Twenty-four of these a year, two to each clock: they are the side plates of the lower pulley block that carries a 25 kg driving weight.

Datum is the point midway between the two pulley bolts. The bolts are M4, at 36 mm left and right. The pulleys are 41 mm across and run between the plates. A 4 mm pin, 34 mm below the datum, is held in both plates and carries the weight's stem. The weight's top face is 12 mm below that pin. At the top of its travel the block comes near the fixed pulley's mounts, so stay less than 25 mm above the bolts.

The load is steady and hangs in a closed stand.

Each plate carries half the weight: 123 N at the pin and 61 N at each bolt. Three holes and three forces make a triangle, so I join them with three strips and leave the middle open.

A sloping strip pulls with 61/sin 43° = 89 N. Beside a bolt hole, (14 − 4.2) x 2 = 19.6 mm² carries it, so the stress is under 5 N/mm². The strength of mild steel isn't in question. The 14 mm width leaves 4.9 mm of metal round each bolt hole, and 2 mm sheet keeps the plate flat and easy to handle.

The ends are round, 7 mm beyond each hole centre, so the lowest edge stays 5 mm above the weight. Bolt holes are 4.2 for easy fitting. The pin's hole is 4.0, so that it holds the pin tight. The outline is symmetrical, so one flat blank serves both sides.

CAD program (CadQuery, mm):

```python
"""Block cheek."""

import cadquery as cq

LEVER = 2  # thickness of the sheet
SHEAVE_PITCH_D = 36
BOLT_D = 4
STEM_DROP = 34
WIDTH = 14  # of the bars between the pins

pins = [(-SHEAVE_PITCH_D, 0), (0, -STEM_DROP), (SHEAVE_PITCH_D, 0)]

# Three bars with round ends, joined in a triangle
window = cq.Workplane("XY").polyline(pins).close().offset2D(-WIDTH / 2).extrude(LEVER)

result = (
    cq.Workplane("XY")
    .polyline(pins)
    .close()
    .offset2D(WIDTH / 2)
    .extrude(LEVER)
    .cut(window)
    .pushPoints(pins[::2])
    .circle((BOLT_D + 0.2) / 2)
    .cutBlind(LEVER)
    .pushPoints(pins[1:2])
    .circle(BOLT_D / 2)
    .cutBlind(LEVER)
)
```
